Between the ankle and the sole of a wearable robot, one piece per foot must hold the wearer's weight, 1,000 N, which presses down on the sole 72 mm inboard of it. It does so when the leg hangs with its sole clear of the floor; a sole on the floor passes the weight straight down. Taking the ankle axis as datum, two tabs come down from above, 45 mm wide and 24 mm over their outsides with a 10 mm gap between them; they end 64 mm below the axis, the gap is 35.5 mm deep, and four M6 screws cross it at 37 and 55 mm, 9 mm fore and aft. The sole's top plate lies 84 mm below the axis and is held by four M5 screws from underneath, 30 mm fore and aft and 9 mm to either side; four pieces a year, used indoors.

The load stands 72 mm to the side, so the piece is bent sideways by 72 N m. A tongue 9.9 mm thick and 45 mm wide fills the gap between the tabs, and across its first two holes the stress is about 72,000/(31.8 x 9.9²/6) = 139 MPa. 6061-T6 yields at about 240 MPa and bears that. The weight pulls the tongue down, out of the gap, so it passes through the four M6 screws: 250 N each, or about 250/(2 x 20.1) = 6 MPa of shear, even without the grip of the tabs. The shoulder meets the tabs' ends and takes pushes from the floor by contact.

Below it a 45 x 24 mm block widens into a flange of 75 x 35 mm, 9 mm thick. The flange is tapped for the M5 screws, as nuts on top would be hard to reach beside the shoe.

To save mass, a 38 x 17 mm pocket, 15.5 mm deep, is milled out from below. It leaves 3.5 mm walls and 4.5 mm under the shoulder. The piece is milled standing, with both flanks of the tongue cut from one zero.

The part in OpenSCAD (millimetres):

```openscad
// Foot bracket. Y points up; Y = 0 is the shoulder under the two tabs, 64 mm below the ankle axis.

$fn = 96;
eps = 0.01;

CLEAR_6 = 6.6;
LEAD_IN = 0.5;
LINK_W = 45;
LINK_T = 24;
TONGUE_T = 10;
FIT = 0.1;
TONGUE_HALF = TONGUE_T / 2 - FIT / 2;
GRID = 18;
TONGUE_L = 34.5;
BRACKET_POCKET = [38, 17, 15.5];
POCKET_R = 6;
FOOT_TAB = 64;
FLANGE_L = 75;
FLANGE_W = 35;
FLANGE_Y = [-84, -75];
FLANGE_HOLES = [60, 18];
FLANGE_HOLE_D = 5;
SOLE_R = 4;

FLANGE_BOTTOM = FLANGE_Y[0] + FOOT_TAB;
FLANGE_TOP = FLANGE_Y[1] + FOOT_TAB;

module rounded_rectangle(size, r) {
    offset(r = r)
        square([size[0] - 2 * r, size[1] - 2 * r], center = true);
}

// Extrudes an XZ profile from y0 up to y1.
module extrude_y(y0, y1) {
    translate([0, y1, 0])
        rotate([90, 0, 0])
            linear_extrude(height = y1 - y0)
                children();
}

// Goes between two tabs; its shoulder at Y = 0 stops on their ends.
module tongue() {
    half = TONGUE_HALF;
    tip = TONGUE_L;
    rotate([90, 0, 90])
        linear_extrude(height = LINK_W, center = true)
            polygon([
                [-eps, -half],
                [tip - LEAD_IN, -half],
                [tip, LEAD_IN - half],
                [tip, half - LEAD_IN],
                [tip - LEAD_IN, half],
                [-eps, half]
            ]);
}

module tongue_holes() {
    for (i = [-1, 1], j = [-1, 1])
        translate([i * GRID / 2, GRID + j * GRID / 2, 0])
            cylinder(d = CLEAR_6, h = LINK_T, center = true);
}

module flange_holes() {
    extrude_y(FLANGE_BOTTOM - eps, FLANGE_TOP + eps)
        for (i = [-1, 1], j = [-1, 1])
            translate([i * FLANGE_HOLES[0] / 2, j * FLANGE_HOLES[1] / 2])
                circle(d = FLANGE_HOLE_D);
}

module pocket() {
    extrude_y(FLANGE_BOTTOM - eps, FLANGE_BOTTOM + BRACKET_POCKET[2])
        rounded_rectangle([BRACKET_POCKET[0], BRACKET_POCKET[1]], POCKET_R);
}

module bracket() {
    difference() {
        union() {
            extrude_y(FLANGE_BOTTOM, FLANGE_TOP)
                rounded_rectangle([FLANGE_L, FLANGE_W], SOLE_R);
            extrude_y(FLANGE_TOP - eps, 0)
                square([LINK_W, LINK_T], center = true);
            tongue();
        }
        tongue_holes();
        pocket();
        flange_holes();
    }
}

bracket();
```
